A small two-pole fan motor has two windings in one stator, a quarter turn apart. This is the first one wound. Datum: stator axis and the end of its stack.
- The stack is 34 mm long with 12 slots; this winding has six, in two opposite groups of three.
- The lined slots are free from 23.2 to 30.6 mm radius; a 0.5 mm strip closes each at its outer end.
- Each slot holds 410 wires of 0.25 mm, 0.285 mm over the enamel.
- At both ends, an insulating plate 1 mm thick covers the stack, and a collar of 16.4 mm radius rises at least 12.5 mm round the bearing tube.
- The rotor's end rings turn at 34.3 mm radius.
- The second winding needs the other six slots and its own end turns, with 0.3 mm of insulation between; both must stay within 12.5 mm of the stack.
- 20,000 a year.

The slots are given, so the real question is where the end turns go. Led round at the slots' own radius, they would cover the other six slots. I nest the windings instead: this one is pressed inward against the collar, and the second lies round it.

The end turns fill a ring from 16.4 to 22 mm radius and from 1 to 12.5 mm height. Half of a pole's wires pass each way round, 3 x 410 / 2 = 615. With enamel they cover 615 x 0.064 = 39 mm² of a 64 mm² section, or 61%, which loose round wire can reach under pressing.

From the slots the wires run inward along the end plate in a low ramp over 82° at each pole. It is 2.6 mm high at the outside and 5 mm at the inner ring, so the second winding can pass over it.

The enamelled copper is needle wound in place and varnished, which locks the pressed shape.

CAD program (build123d, mm):

```python
"""Main winding. Wound first; its end turns are pressed inward on the collars."""

from math import cos, radians, tan
from build123d import *

STACK_L = 34
SLOTS = 12
SLOT_IN = 22.3
SLOT_OUT = 31.5
TOOTH = 4.2
LINER, INSULATOR_T, COLLAR_R, COIL_END = 0.85, 1, (15.3, 16.4), 12.5
WEDGE_T = 0.5
WEDGE_OUT = 2.5
SEPARATOR_T = 0.3
WEDGE_X = SLOT_OUT - LINER - WEDGE_T
MAIN_HEAD, AUXILIARY_HEAD = (COLLAR_R[1], 22), (22 + SEPARATOR_T, 31.9)  # radii of the end turns, which enamelled wire fills to 62%
RAMP, RAMP_ARC = (5, 2.6), 82  # heights and width of the main coils where they run inward under the auxiliary end turns


def level(z):
    return Plane.XY.offset(z)


def outline(points, mode=Mode.ADD):
    """A polygon that faces the way of its sketch."""
    points = list(points)
    area = sum(a[0] * b[1] - a[1] * b[0] for a, b in zip(points, points[1:] + points[:1]))
    return Polygon(*(points if area > 0 else points[::-1]), align=None, mode=mode)


def slot_outline(inset=0, wedge=0):
    """A stator slot between parallel teeth, along x."""
    half = radians(180 / SLOTS)
    ends = [(x, x * tan(half) - (TOOTH / 2 + inset) / cos(half)) for x in (SLOT_IN + inset, SLOT_OUT - inset - wedge)]
    return ends + [(x, -y) for x, y in ends[::-1]]


def coil_sides(first_slot, beyond):
    """What lies in the slots: two poles of three slots each."""
    with BuildPart() as sides:
        with BuildSketch(level(-beyond)):
            with Locations(*[Rot(0, 0, 360 / SLOTS * (first_slot + k) + pole) for k in range(3) for pole in (0, 180)]):
                outline(slot_outline(LINER + 0.03, WEDGE_T))
        extrude(amount=STACK_L + 2 * beyond)
    return sides.part


def at_both_ends(points, arc=360, slot=1):
    """A section of (radius, height over the stack) turned all round, or over an arc about that slot and the opposite one."""
    starts = [0] if arc == 360 else [360 / SLOTS * slot - arc / 2 + pole for pole in (0, 180)]
    with BuildPart() as ends:
        for start in starts:
            with BuildSketch(Plane.XZ.rotated((0, 0, start))):
                outline((r, STACK_L + h) for r, h in points)
            revolve(axis=Axis.Z, revolution_arc=arc)
        mirror(about=level(STACK_L / 2))
    return ends.part


def coil_head(r0, r1, h0, h1):
    return at_both_ends([(r0, h0), (r1, h1), (r1, COIL_END - 0.5), (r1 - 0.5, COIL_END), (r0 + 0.5, COIL_END), (r0, COIL_END - 0.5)])


(r0, r1), (r2, r3) = MAIN_HEAD, (AUXILIARY_HEAD[0], WEDGE_X - 0.2)
with BuildPart() as coil:
    add(coil_head(r0, r1, INSULATOR_T, INSULATOR_T))
    add(at_both_ends([(r1 - 1, INSULATOR_T), (r3, INSULATOR_T), (r3, RAMP[1]), (r2, RAMP[0]), (r1 - 1, RAMP[0])], RAMP_ARC))
    add(coil_sides(0, WEDGE_OUT - 0.5))

result = coil.part
```
